The base of a folding monitor stand carries the 2.39 kg product on a desk, beside matt silver laptops, and must not tip on a 10° slope; the centre of gravity is about 230 mm above the table and 78 mm ahead of the hinge axis, our datum. On that axis turns an arm 87 mm wide with a 5 mm end radius, from flat forward to 5° short of upright; when flat, its elbow, also of 5 mm radius, lies 111 mm ahead and 3 mm above. From each side come a knurled shaft head, 6.08 × 12 mm, ending 0.8 mm from the arm and taking 2.1 N m, and a 7 mm plug, 2.4 mm long. The folded upper arm lies 5 mm above the axis and reaches 58 mm behind it, in a pocket of 260 × 170 mm. The four feet are 3 mm high, 10 mm across and 8.4 mm at the table. We need 20,000 a year.

Slope and pocket set the outline: 150 × 200 mm. The feet's centres stand 65 mm to each side, and 65 / 230 gives 16°. Forward it is 19°, back 24°.

It is milled from 6061-T6 bar and anodised, which gives the matt silver. The 10 mm thickness puts the axis in the middle and the top face level with the underside of the folded upper arm.

The window is 88 mm wide, 0.5 mm clear of the arm at each side. The top 2.5 mm of its rear wall leans 5° and stops the arm there; below, the wall is cut back to clear the round end by 0.4 mm. In front, an 18° ramp takes the folded elbow. The front corners have the cutter's 2.8 mm radius, and the rear ones are relieved for the arm's square corners.

The shafts press into 6 mm bores, open to the sides. The plugs' 7 mm seats leave 1.5 mm of wall below and, at the chamfered top edge, 1 mm above.

The part in FreeCAD (millimetres):

```python
"""Base. A frame whose window takes the folded lower arm; the elbow then lies on the ramp.

The origin is the middle of the underside, 70 mm ahead of the hinge axis and 5 mm below it; y points to the back, z up.
"""

import FreeCAD as App
import Part
from FreeCAD import Vector
from math import cos, radians, sin, tan

BASE_W, BASE_D, BASE_R, BASE_EDGE = 150, 200, 10, 0.5
BASE_T, NOSE_BEVEL = 10, 5
PIVOT_Y = 70
CORNER_R = 2.8  # milled inside corners
RAMP_ANGLE, RAMP_L, RAMP_GAP = 18, 18, 1.4
STOP_H, STOP_LEAN = 2.5, 5  # the top of the window's rear wall stops the lower arm short of upright, against tipping backward
FOOT_SEAT = 10.5
FOOT_SINK = 1.5
FEET = [(x, y) for x in (-65, 65) for y in (-88, 93)]
ARM_W = 87
SIDE_GAP = 0.5
LOWER_L = 111
UPPER_T = 6
KNUCKLE_R = 5
KNUCKLE_GAP = 0.4
BORE_D = 6
CAP_D = 7
CAP_L = 0.6
BARB_L = 1.8
WINDOW_W = ARM_W + 2 * SIDE_GAP
ELBOW_Y = UPPER_T / 2  # this far behind the lower arm's middle, the arms fold back to back
WINDOW_REAR = PIVOT_Y + KNUCKLE_R / cos(radians(STOP_LEAN)) - BASE_T / 2 * tan(radians(STOP_LEAN))
WINDOW_FRONT = PIVOT_Y - LOWER_L - RAMP_GAP
X_AXIS = Vector(1, 0, 0)


def block(width, depth, height, y=0, z=0):
    """A box with the middle of its underside at (0, y, z)."""
    return Part.makeBox(width, depth, height, Vector(-width / 2, y - depth / 2, z))


def upright_edges(shape):
    return [e for e in shape.Edges if abs(e.tangentAt(e.FirstParameter).z) > 0.99]


def fork_cuts(width, axis):
    """The bores for the shafts and the seats for their caps, in both cheeks of a hinge's outer member."""
    depth = CAP_L + BARB_L
    bore = Part.makeCylinder(BORE_D / 2, width, Vector(-width / 2, *axis), X_AXIS)
    seats = [
        Part.makeCylinder(CAP_D / 2, depth, Vector(x, *axis), X_AXIS)
        for x in (-width / 2, width / 2 - depth)
    ]
    return bore.multiFuse(seats)


def window():
    reliefs = [  # reliefs for the arm's corners
        Part.makeCylinder(CORNER_R, BASE_T, Vector(x, WINDOW_REAR, 0))
        for x in (CORNER_R - WINDOW_W / 2, WINDOW_W / 2 - CORNER_R)
    ]
    middle = (WINDOW_FRONT + WINDOW_REAR) / 2
    opening = block(WINDOW_W, WINDOW_REAR - WINDOW_FRONT, BASE_T, y=middle)
    front_edges = [e for e in upright_edges(opening) if e.CenterOfMass.y < middle]
    return opening.makeFillet(CORNER_R, front_edges).multiFuse(reliefs)


def ramp():
    """The room over the ramp, under the folded elbow."""
    room = block(WINDOW_W, 2 * RAMP_L, BASE_T, z=-KNUCKLE_R)
    room = room.makeFillet(CORNER_R, upright_edges(room))
    room = room.rotated(Vector(0, 0, 0), X_AXIS, -RAMP_ANGLE)
    return room.translated(Vector(0, PIVOT_Y - LOWER_L, BASE_T / 2 + ELBOW_Y))


def window_rim(outset):
    """A bevel round the window and its ramp, from the hinge forward."""
    angle = radians(RAMP_ANGLE)
    front = PIVOT_Y - LOWER_L - RAMP_L * cos(angle) - KNUCKLE_R * sin(angle) + BASE_EDGE
    rear = PIVOT_Y + CORNER_R
    rim = block(
        WINDOW_W + 2 * outset,
        rear - front + 2 * outset,
        4 * outset,
        y=(front + rear) / 2,
        z=BASE_T - 2 * outset,
    )
    rim = rim.makeFillet(CORNER_R + outset, upright_edges(rim))
    underside = min(rim.Faces, key=lambda f: f.CenterOfMass.z)
    return rim.makeChamfer(2 * outset, underside.Edges)


nose = Part.Face(
    Part.makePolygon(
        [
            Vector(-BASE_W / 2, -BASE_D / 2, 0),
            Vector(-BASE_W / 2, NOSE_BEVEL - BASE_D / 2, 0),
            Vector(-BASE_W / 2, -BASE_D / 2, NOSE_BEVEL),
            Vector(-BASE_W / 2, -BASE_D / 2, 0),
        ]
    )
).extrude(Vector(BASE_W, 0, 0))
# the stop's face
stop = (
    block(WINDOW_W - 2 * CORNER_R, 2 * KNUCKLE_R, BASE_T)
    .rotated(Vector(0, 0, 0), X_AXIS, STOP_LEAN)
    .translated(Vector(0, PIVOT_Y, BASE_T / 2))
)
# room for the knuckle, under the stop
knuckle_room = block(
    WINDOW_W - 2 * CORNER_R, 2 * (KNUCKLE_R + KNUCKLE_GAP), BASE_T - STOP_H, y=PIVOT_Y
)
foot_seats = [Part.makeCylinder(FOOT_SEAT / 2, FOOT_SINK, Vector(x, y, 0)) for x, y in FEET]

base = block(BASE_W, BASE_D, BASE_T)
base = base.makeFillet(BASE_R, upright_edges(base))
top = max(base.Faces, key=lambda f: f.CenterOfMass.z)
base = base.makeChamfer(BASE_EDGE, top.Edges)
base = (
    base.cut(nose)
    .cut(window())
    .cut(stop)
    .cut(knuckle_room)
    .cut(ramp())
    .cut(window_rim(BASE_EDGE))
    .cut(foot_seats)
    .cut(fork_cuts(BASE_W, (PIVOT_Y, BASE_T / 2)))
    .removeSplitter()
)

result = base
Part.show(result)
```
